A rod antenna of 12 g has to hang upright under the tail of a rotor pod, in rain and constant vibration. Take as datum the axis of the cable hole in the pod's flat underside. The antenna's threaded stud, M6 x 0.75 and 5.8 mm long, stands on that axis, and the rod reaches 109 mm below its shoulder. The stud's nut is 8 mm across flats and 2 mm thick, and can't be reached once the mount is on. A 3.5 mm coaxial plug comes down through the pod's hole into the stud. The pod has two M3 threads 9.75 mm behind the axis, 11 mm to each side. We need 600 a year.

The antenna weighs little, so stiffness and a nut that can't turn matter most. Glass-filled nylon suits both, doesn't screen the antenna, and moulds the nut's pocket at no extra cost.

The plate is 3.5 mm thick and up to 31 mm wide, and tapers toward the front. On the axis stands a boss 6 mm high with a 6.3 mm bore. A hexagon pocket, 8.3 mm across flats and 2.2 mm deep, opens toward the pod, which then traps the nut. That leaves 3.8 mm of nylon between nut and antenna shoulder, and the 5.8 mm stud fills the nut's whole thread. A 3 mm gusset ties the boss to the plate's front.

The M3 heads lie 1.5 mm deep in recesses, on 2 mm of plastic. Sides and boss have 3 degrees of draft. Four small notches mark the side edges.

The model, in CadQuery:

```python
"""Antenna mount."""

from math import cos, radians, tan
import cadquery as cq

CLEAR = {2: 2.2, 3: 3.4, 4: 4.5}
TUBE_PIN_X = -62
MOUNT_SCREW = (-71.75, 11)
MOUNT_X, MOUNT_HALF, MOUNT_T, MOUNT_BOSS_D, MOUNT_BOSS_H, MOUNT_RECESS = (-77, -47), 15.5, 3.5, 12, 6, 1.5
ANTENNA_D = 6
ANTENNA_NUT_AF = 8
ANTENNA_NUT_T = 2
SIDES = (-1, 1)


def drafted_plate(points, radius, height, draft):
    """A plate with rounded corners that narrows from z = 0 downwards."""
    sharp = cq.Wire.makePolygon([cq.Vector(x, y, 0) for x, y in points], close=True)
    top = sharp.fillet2D(radius, sharp.Vertices())
    bottom = top.offset2D(-height * tan(radians(draft)), "intersection")[0]
    return cq.Workplane(obj=cq.Solid.makeLoft([top, bottom.translate(cq.Vector(0, 0, -height))]))


def make_antenna_mount():
    """Hangs from z = 0, the pod's underside; the cable hole's axis lies at x = -62, y = 0, and the front points to +x."""
    plan = [(MOUNT_X[0], -MOUNT_HALF), (TUBE_PIN_X + 5, -MOUNT_HALF), (MOUNT_X[1], -4)]
    plate = drafted_plate(plan + [(x, -y) for x, y in reversed(plan)], 2, MOUNT_T, 3)

    boss_r = (MOUNT_BOSS_D + 0.6) / 2
    boss = cq.Solid.makeCone(
        boss_r,
        boss_r - MOUNT_BOSS_H * tan(radians(3)),
        MOUNT_BOSS_H,
        cq.Vector(TUBE_PIN_X, 0, 0),
        cq.Vector(0, 0, -1),
    )

    gusset = (
        cq.Workplane("XZ")
        .polyline([
            (TUBE_PIN_X + 4, -1),
            (TUBE_PIN_X + 4, 0.3 - MOUNT_BOSS_H),
            (TUBE_PIN_X + 8, 0.3 - MOUNT_BOSS_H),
            (MOUNT_X[1] - 0.5, 0.3 - MOUNT_T),
            (MOUNT_X[1] - 0.5, -1),
        ])
        .close()
        .extrude(1.5, both=True)
    )

    notches = (
        cq.Workplane("XY", origin=(TUBE_PIN_X - 0.75, 0, -MOUNT_T))
        .rarray(4.5, 2 * MOUNT_HALF - 1, 2, 2)
        .rect(2.2, 3)
        .extrude(MOUNT_T - MOUNT_RECESS)
    )

    underside = cq.Workplane(cq.Plane((0, 0, -MOUNT_T), (1, 0, 0), (0, 0, -1)))
    return (
        plate.union(cq.Workplane(obj=boss))
        .union(gusset)
        .cut(notches)
        .copyWorkplane(underside)
        .pushPoints([(MOUNT_SCREW[0], s * MOUNT_SCREW[1]) for s in SIDES])
        .cboreHole(CLEAR[3], 6.2, MOUNT_RECESS)
        .copyWorkplane(cq.Workplane("XY"))
        .pushPoints([(TUBE_PIN_X, 0)])
        .hole(ANTENNA_D + 0.3)
        .pushPoints([(TUBE_PIN_X, 0)])
        .polygon(6, (ANTENNA_NUT_AF + 0.3) / cos(radians(30)))
        .cutBlind(-ANTENNA_NUT_T - 0.2)
    )


result = make_antenna_mount()
```
